This flat side closes the left end of a bar cabinet, behind a raised box that holds the mains switch, emergency stop and inlet. Coordinates: y to the rear from the cabinet's centre, z above the ground.
- Front neighbour: a skin ending at y −301.5 on the middle of a post. Rear neighbour: a back panel whose inner face is at y 528.5.
- Both neighbours start at z 92; the worktop's underside is at z 842.
- The switch box covers y −280 to 360 and z 265 to 770, and stands out 20 mm.
- Its devices sit at y 130, z 340, 445 and 545. They reach up to 50 mm behind its face, and their nuts and wires must be accessible from inside the cabinet.
- Hands meet the edges during service.
- Annual quantity 60.

The box is only 20 mm deep and the devices need 50, so they have to pass through this panel. Three separate holes would fit the devices but not a hand with a spanner. I cut one window instead, y 40 to 220 and z 290 to 625. It gives 90 mm to each side of the devices' centre line, and its edge stays at least 25 mm inside the box's outline, so it is hidden and covered from outside. Its corners have a 12 mm radius.

The panel itself is 829 × 749 mm of 1.52 mm DC01, laser-cut and flat. It starts at y −300.5, 1 mm from the front skin on their shared post, and ends against the back panel's inner face. The top stays 1 mm below the worktop, so no load comes onto it.

The edges are broken by 0.25 mm, the window's included. It is welded to the frame and coated with it.

CAD program (CadQuery, mm):

```python
"""Left end panel. Lies flat: its X is the cabinet's Y. The left one is open behind the switches, and the right one bears a stop."""

import cadquery as cq

EDGE_BREAK = 0.25  # on sheets that a hand meets, and that are too large to tumble
TOP_D = 1100
TOP_R = 230
TOP_Z = 860
TOP_T = 18
OVERHANG = 20
SKIN_T = 1.52
SKIN_FOOT = 92
SKIN_Y = TOP_D / 2 - OVERHANG
SKIN_R = TOP_R - OVERHANG
TUBE = 38.1
FRAME_TOP = TOP_Z - TOP_T
STUB_Y = SKIN_R - SKIN_Y + TUBE / 2  # where the round corners end, and the front skin meets the end panels
ISOLATOR_AT = (130, 545)
INLET_AT = (130, 340)


def block(x0, x1, y0, y1, z0, z1):
    return cq.Workplane("XY", origin=(x0, y0, z0)).box(x1 - x0, y1 - y0, z1 - z0, centered=False)


window = block(
    INLET_AT[0] - 90, INLET_AT[0] + 90, INLET_AT[1] - 50, ISOLATOR_AT[1] + 80, 0, SKIN_T
).edges("|Z").fillet(12)

panel = (
    block(STUB_Y + 0.5, SKIN_Y - SKIN_T, SKIN_FOOT, FRAME_TOP - 1, 0, SKIN_T)
    .cut(window)
    .faces("|Z").edges().chamfer(EDGE_BREAK)
)

result = panel
```
